- Closes the battery box in the underside of a floor robot; opened with a screwdriver, perhaps once in its life.
- Datum: the robot's centre; x sideways, y rearward, z up from the ground.
- The chassis floor lies from z 10 to 12.4 mm. Its opening spans x ±42.25 and starts at y -47.35; its forward edge must stay outside a circle of 50.3 mm diameter about (0, -101), where a caster turns.
- Screw bosses for 2.2 mm tapping screws (head 4.2 mm) stand above the floor at (±18.4, -78).
- Along the rear edge, the chassis leaves room above its floor for 4 mm of height and 4 mm of reach, 11 mm wide, at x ±22.
- A foam cushion on the inside pushes down with about 15 N, the 1 N battery included.
- Dust and damp from the floor. 60,000 a year.

The door has to hold 15 N and lie flush, with only two screws at the front. I mould it in ABS as a flat plate 2.4 mm thick, as thick as the floor round it, 84 mm wide and with 0.25 mm play in the opening. Its front edge is hollowed to follow the caster's circle, which leaves two corners for the screws.

At the rear, two tongues 10 mm wide reach 2 mm past the plate and so hook 1.75 mm over the chassis floor, with at least 0.15 mm clearance. The door goes in tilted, tongues first, and swings shut. The tongues stand above the plate, so the outside stays plain.

The screw heads sit in recesses 5 mm wide and 1.3 mm deep, with 1.1 mm of plastic under them. They stand about 0.5 mm below the plate, which is harmless on a level floor; on a 12 mm sill they may scrape.

CAD program (FreeCAD, mm):

```python
"""Battery door."""

import FreeCAD as App
import Part
from FreeCAD import Vector

SMALL_CLEAR = 2.4
SMALL_HEAD = 4.6
SIDES = (1, -1)  # left, right
FLOOR_Z = 10
FLOOR_TOP = 12.4
DOOR_X, DOOR_REAR, DOOR_FRONT, DOOR_PEAK, DOOR_SCREW, DOOR_TAB_X = 42, -47.6, -75.5, (20, -83.5), (18.4, -78), 22
CASTER_Y = -101
CASTER_WELL = 48


def prism(points, direction):
    face = Part.Face(Part.makePolygon(points + points[:1]))
    return face.extrude(direction)


def hole(diameter, centres, z0, z1):
    return [Part.makeCylinder(diameter / 2, z1 - z0, Vector(x, y, z0)) for x, y in centres]


def pairs(*points):
    return [(s * x, y) for s in SIDES for x, y in points]


def door_plate():
    half = [(DOOR_X, DOOR_REAR), (DOOR_X, DOOR_FRONT), DOOR_PEAK]
    plan = half + [(-x, y) for x, y in half[::-1]]
    height = FLOOR_TOP - FLOOR_Z
    plate = prism([Vector(x, y, FLOOR_Z) for x, y in plan], Vector(0, 0, height))
    corners = [e for e in plate.Edges
               if e.BoundBox.ZLength > height / 2 and abs(e.CenterOfMass.x) > DOOR_X - 0.1]
    plate = plate.makeFillet(1.5, corners)
    return plate.cut(Part.makeCylinder((CASTER_WELL + 2.8) / 2, height + 2, Vector(0, CASTER_Y, FLOOR_Z - 1)))


def make_battery_door():
    tongue = [(DOOR_REAR - 1.8, FLOOR_TOP - 1), (DOOR_REAR, FLOOR_TOP - 1), (DOOR_REAR, FLOOR_TOP + 0.15), (DOOR_REAR + 2, FLOOR_TOP + 0.4),
              (DOOR_REAR + 2, FLOOR_TOP + 1.6), (DOOR_REAR - 1.8, FLOOR_TOP + 1.6)]
    tongues = []
    for side in SIDES:  # tongues that hook over the floor
        tongues.append(prism([Vector(side * DOOR_TAB_X - 5, y, z) for y, z in tongue], Vector(10, 0, 0)))
    door = door_plate().multiFuse(tongues).removeSplitter()
    holes = hole(SMALL_HEAD + 0.4, pairs(DOOR_SCREW), FLOOR_Z - 1, FLOOR_Z + 1.3)
    holes += hole(SMALL_CLEAR, pairs(DOOR_SCREW), FLOOR_Z, FLOOR_TOP + 1)
    for cutter in holes:
        door = door.cut(cutter)
    return door.removeSplitter()


result = make_battery_door()
Part.show(result)
```
